Please design the bearing barrel at the wrist end of a palletizing robot's forearm. The hand tilts about it through every cycle.

Take the forearm's mid-plane as datum. The barrel sits in two side plates of 4.76 mm steel that have 76.6 mm holes and outer faces 55 mm to each side. The wrist's cheeks pass outside, with inner faces 61 mm from the datum.

Inside run two taper roller bearings, 30 × 55 × 17, set as far apart as the room allows. Outside each bearing sits a 40 × 55 × 7 lip seal. An M6 grease fitting enters at the mid-plane, square to the axis.

The pin carries 2 kN in normal work and about 12 kN in an emergency stop. Rice dust is everywhere. One per robot, 300 a year.

The barrel must weld to sheet and still hold two bearings in line. I turn it from S235 tube, weld it in, and only then bore the seats, so weld distortion is cut away.

It is 118 mm long and 76.2 mm in diameter. It stands 4 mm proud of each side plate for the weld and stays 2 mm clear of each wrist cheek.

Bearing and seal share the same 55 mm outside, so a single bore, 26 mm deep, serves both at each end. It is 54.976 mm in diameter, a light press. Between the seats the bore drops to 47 mm, which leaves a 4 mm shoulder behind each outer ring. The shoulders are 66 mm apart.

The M6 hole opens into the space between the bearings, so grease reaches both.

The part in build123d (millimetres):

```python
"""Wrist boss."""

from build123d import *

LEAD_IN = 0.8
SEAT = 0.024
STANDING = (Align.CENTER, Align.CENTER, Align.MIN)
NIPPLE = 6
WRIST_PIVOT = dict(d=30, outside=55, width=17, sleeve=40, cap=52, seal=7, boss=59, barrel=76.2, shaft=74, screw=10, ring=48, spacer=35)


def facing(origin, z, x=None):
    """A place whose z axis points the given way."""
    return Plane(origin=origin, z_dir=z, x_dir=x).location


def lathe_outline(points, c=LEAD_IN):
    """A half section in XZ from (diameter, z) corners; a third entry marks a corner that is chamfered."""
    plain, out = [Vector(p[0] / 2, 0, p[1]) for p in points], []
    for k, p in enumerate(plain):
        neighbours = (plain[k - 1], plain[(k + 1) % len(plain)])
        out += [p + (q - p).normalized() * c for q in neighbours] if len(points[k]) > 2 else [p]
    return Face(Wire.make_polygon(out))


p = WRIST_PIVOT

floor = p["boss"] - p["seal"] - 2 - p["width"]
half = [(p["outside"] - 8, floor), (p["outside"] - SEAT, floor), (p["outside"] - SEAT, p["boss"], "c"), (p["barrel"], p["boss"], "c")]
with BuildPart() as boss:
    revolve(lathe_outline(half + [(d, -z, *c) for d, z, *c in half[::-1]]), Axis.Z)
    with Locations(facing((0, 0, 0), (0, 1, 0))):
        Cylinder(NIPPLE / 2, p["barrel"], align=STANDING, mode=Mode.SUBTRACT)

result = boss.part
```
